A robot's slewing joint is hollow, and a 40 mm bundle of seven leads passes up its axis. We need a fixed liner that keeps the leads off the turning gear and keeps the gear's grease in.

Heights are from the top face of the turret's floor. The floor has a 56 mm bore, 17 mm deep, and four M4 threads on a 66 mm circle. Below it a gear turns at up to 745 rpm; its lip seal, 56 × 70 × 8, lies from −43 to −35 and runs on your part. The gear's bore is 62 mm. The reducer's hollow input below it has a 68 mm bore and ends at −162. Nylon bushes for a 47.625 mm bore, with 55 mm flanges, line both mouths. A sheet bracket for the lead clamp sits on top, under the same four screws. Forty a year.

The liner stands still while the seal's housing turns round it, so its outside is a seal track. That calls for steel: C45, turned from tube, with the track induction-hardened to at least 45 HRC, as the lip would wear a groove in soft C45, then ground, and the rest blackened.

The outside is 55.96 mm, which centres it in the 56 mm floor bore and suits the seal. With the 47.625 mm bore for the bushes, the wall is 4.2 mm. It clears the gear's bore by 3 mm a side and the reducer's by 6.

It reaches down to −165, 3 mm past the reducer's end, so that the lower bush and the leads never touch a turning edge. At the top a 75 mm flange, 5 mm thick, rests on the floor. Its four 4.5 mm holes lie on the 66 mm circle, and its flat face carries the bracket.

The liner goes in from above, through the seal. With only a 0.5 mm chamfer its lower end would still be 54.96 mm across, and could catch the lip and fold it. That end therefore has a smooth lead-in at 20° to the axis, 5.4 mm long, down to 52 mm, where 1.7 mm of wall is left beside the bore's own 0.5 mm chamfer. The lower bush is pushed in from below once the liner is in place, as its flange would catch the lip too.

CAD program (CadQuery, mm):

```python
"""Cable sleeve."""

import cadquery as cq

PLAY = 0.04
LEAD_IN = 0.5
CLEARANCE = {3: 3.4, 4: 4.5, 5: 5.5, 6: 6.6, 8: 9, 10: 11, 12: 13.5, 16: 17.5, 20: 22}  # ISO 273

SLEEVE_SEAL = (56, 70, 8)  # DIN 3760
SLEEVE_D, SLEEVE_BORE, SLEEVE_RING = SLEEVE_SEAL[0], 47.625, (66, 4, 4)
SLEEVE_ENDS = (-165, 5)
SEAL_LEAD_IN = (52, 5.4)  # diameter at the lower end, and length: it opens the seal's lip as the sleeve is lowered through
FLANGE_D = 75

bottom, top = SLEEVE_ENDS
circle, thread, count = SLEEVE_RING

# Outside and bore
sleeve = (
    cq.Workplane("XZ")
    .polyline([
        (SLEEVE_BORE / 2, bottom),
        (SEAL_LEAD_IN[0] / 2, bottom),
        ((SLEEVE_D - PLAY) / 2, bottom + SEAL_LEAD_IN[1]),
        ((SLEEVE_D - PLAY) / 2, 0),
        (FLANGE_D / 2, 0),
        (FLANGE_D / 2, top),
        (SLEEVE_BORE / 2, top),
    ])
    .close()
    .revolve(360, (0, 0, 0), (0, 1, 0))
)

# Lead-ins at the flange's rim and at both ends of the bore
sleeve = (
    sleeve.edges("%CIRCLE")
    .filter(lambda e: abs(e.radius() - FLANGE_D / 2) < 0.01 or abs(e.radius() - SLEEVE_BORE / 2) < 0.01)
    .chamfer(LEAD_IN)
)

# Screw holes
result = (
    sleeve.faces(">Z")
    .workplane(origin=(0, 0, top))
    .polarArray(circle / 2, 45, 360, count)
    .hole(CLEARANCE[thread], top + 1)
)
```
